We need a carrier for the steering servo between two 2 mm frame plates, inner faces at y ±60. x is aft from the middle of the servo's case; z is above the hull's bottom.

Servo: case 40 x 20 mm, ears' underside at z 105, 27 mm of case below it, M3 holes on 49 x 10 mm. Its lead leaves the front end at z 83, and the servo is fitted from above with the lead on.

In each plate, at z 94: a round 5.2 mm hole at x -12, the same 0.6 mm longer at x 12, and M3 holes at x ±24.5. At x -18, z 75 an M5 stud reaches 8 mm in from the plate and has to be clamped against.

Free room: x -44 to 36, above a wet floor at z 58. The servo stalls at 2 N·m. 100 a year.

Seats, bosses and pegs point in three directions, and at 100 a year no mould pays. I print it in PA12, seats up, with melted-in brass inserts for all threads.

Two beams, 8 x 10 mm, run across under the servo's ears. Pads raise them to z 105. Taken as a pure couple, a stall of 2 N·m puts 2,000 / 49 = 41 N lengthwise into each beam, about 0.5 MPa.

The lead can't pass a closed beam, so the front one has an 8 mm notch at y 30. A 6 mm strap bows round it and carries the load past, 7 mm off the beam's middle: 41 x 7 / 60 = 5 MPa in bending. The servo is lowered there and slid across onto its seats.

A 6 mm cheek at each end joins the beams. It has two 5 mm pegs, 1.8 mm long so that they stay inside the plate, and a 14 mm boss for the M5 stud's insert. The boss's underside is 10 mm above the floor.

The part in FreeCAD (millimetres):

```python
"""Servo tray. Two beams under the servo's ears, between cheeks that take the M5 studs at SPAR_X[2], SPAR_Z. The servo is lowered with its lead in the notch,
and slid across onto its seats. Its middle is at x = 0"""

import FreeCAD as App
import Part
from FreeCAD import Vector

M3_INSERT = 4
M5_INSERT = 6
LEAD_IN = 0.3  # the chamfer at the mouth of threads and seats
SPAR_X, SPAR_Z = (602, 673, 832), 75
PLATE_GAP = 120
PLATE_IN = PLATE_GAP / 2
PEG_D = 5
PILOT_L = 1.8
PIN_X = 860
SERVO, SERVO_HOLES, SERVO_OFFSET, SERVO_TOP = (40, 20, 39), (49, 10), 10, 117  # standard servo, 25-tooth spline
SERVO_DROP = 27
SERVO_SEAT = SERVO_TOP - SERVO[2] + SERVO_DROP
TRAY_X, TRAY_Z, TRAY_BEAM, TRAY_CHEEK, TRAY_BOSS, PEG_PITCH = PIN_X - SERVO_OFFSET, 94, (8, 10), 6, (14, 12), 24
TRAY_NOTCH_Y, TRAY_NOTCH_W, TRAY_BOW = 30, 8, 6  # the servo's lead passes the front beam here, clear of the inserts
TRAY_BEAM_X = [TRAY_X + side * SERVO_HOLES[0] / 2 for side in (-1, 1)]
SIDES = (-1, 1)  # port, starboard


def cuboid(x, y, z):
    """A block between the limits x, y and z."""
    return Part.makeBox(abs(x[1] - x[0]), abs(y[1] - y[0]), abs(z[1] - z[0]), Vector(min(x), min(y), min(z)))


def rounded_cuboid(x, y, z, radius):
    """A block between the limits x, y and z, with its upright edges rounded."""
    block = cuboid(x, y, z)
    middle = (z[0] + z[1]) / 2
    return block.makeFillet(radius, [edge for edge in block.Edges if abs(edge.CenterOfMass.z - middle) < 0.01])


def bore(at, along, d, depth):
    """A round hole, or a round boss, from a point along a direction."""
    return Part.makeCylinder(d / 2, depth, at, along)


def lead_in(at, along, d):
    """The chamfer at a hole's mouth."""
    return Part.makeCone(d / 2 + LEAD_IN, d / 2, LEAD_IN, at, along)


def seat(at, along, d, depth):
    """A hole that something is pushed or screwed into."""
    return bore(at, along, d, depth).fuse(lead_in(at, along, d))


TRAY_SCREWS = [(x, TRAY_Z) for x in TRAY_BEAM_X]
TRAY_PEGS = [(TRAY_X + side * PEG_PITCH / 2, TRAY_Z) for side in SIDES]

low, high = TRAY_Z - TRAY_BEAM[1] / 2, TRAY_Z + TRAY_BEAM[1] / 2
reach, spar, r = (SERVO_HOLES[0] + TRAY_BEAM[0]) / 2, SPAR_X[2] - TRAY_X, TRAY_BOSS[0] / 2
corners = [(-reach, high), (-reach, low), (spar - r, SPAR_Z), (spar + r, SPAR_Z), (0, low), (reach, low), (reach, high)]
cheek = Part.Face(Part.makePolygon([Vector(x, 0, z) for x, z in corners + corners[:1]]))

solids, holes = [], []
for end in SIDES:
    beam = (end * (reach - TRAY_BEAM[0]), end * reach)
    solids.append(cuboid(beam, (-PLATE_IN, PLATE_IN), (low, high)))
    solids.append(cuboid(beam, (-SERVO[1] / 2, SERVO[1] / 2), (high, SERVO_SEAT)))

half = TRAY_NOTCH_W / 2
solids.append(rounded_cuboid((-reach - TRAY_BOW, -reach + TRAY_BOW),
                             (TRAY_NOTCH_Y - half - TRAY_BOW, TRAY_NOTCH_Y + half + TRAY_BOW), (low, high), TRAY_BOW / 2))
holes.append(rounded_cuboid((-reach, -reach + 2 * TRAY_BEAM[0]),
                            (TRAY_NOTCH_Y - half, TRAY_NOTCH_Y + half), (low, high), 2))

for side in SIDES:
    y, inward = side * PLATE_IN, Vector(0, -side, 0)
    plate = cheek.translated(Vector(0, y, 0)).extrude(inward * TRAY_CHEEK)
    inner_corner = [edge for edge in plate.Edges
                    if abs(edge.CenterOfMass.x) < 0.01 and abs(edge.CenterOfMass.z - low) < 0.01]
    solids.append(plate.makeFillet(8, inner_corner))
    solids.append(bore(Vector(spar, y, SPAR_Z), inward, *TRAY_BOSS))
    holes.append(seat(Vector(spar, y, SPAR_Z), inward, M5_INSERT, TRAY_BOSS[1]))
    for x, z in TRAY_PEGS:
        solids.append(bore(Vector(x - TRAY_X, y, z), Vector(0, side, 0), PEG_D, PILOT_L))
    for x, z in TRAY_SCREWS:
        holes.append(seat(Vector(x - TRAY_X, y, z), inward, M3_INSERT, 9))
        holes.append(seat(Vector(x - TRAY_X, side * SERVO_HOLES[1] / 2, SERVO_SEAT), Vector(0, 0, -1), M3_INSERT, 8))

tray = solids[0].multiFuse(solids[1:]).removeSplitter()
tray = tray.cut(holes).removeSplitter()
tray = tray.makeChamfer(2 * LEAD_IN, [edge for edge in tray.Edges if abs(edge.CenterOfMass.y) > PLATE_IN + 1])

result = tray
Part.show(result)
```
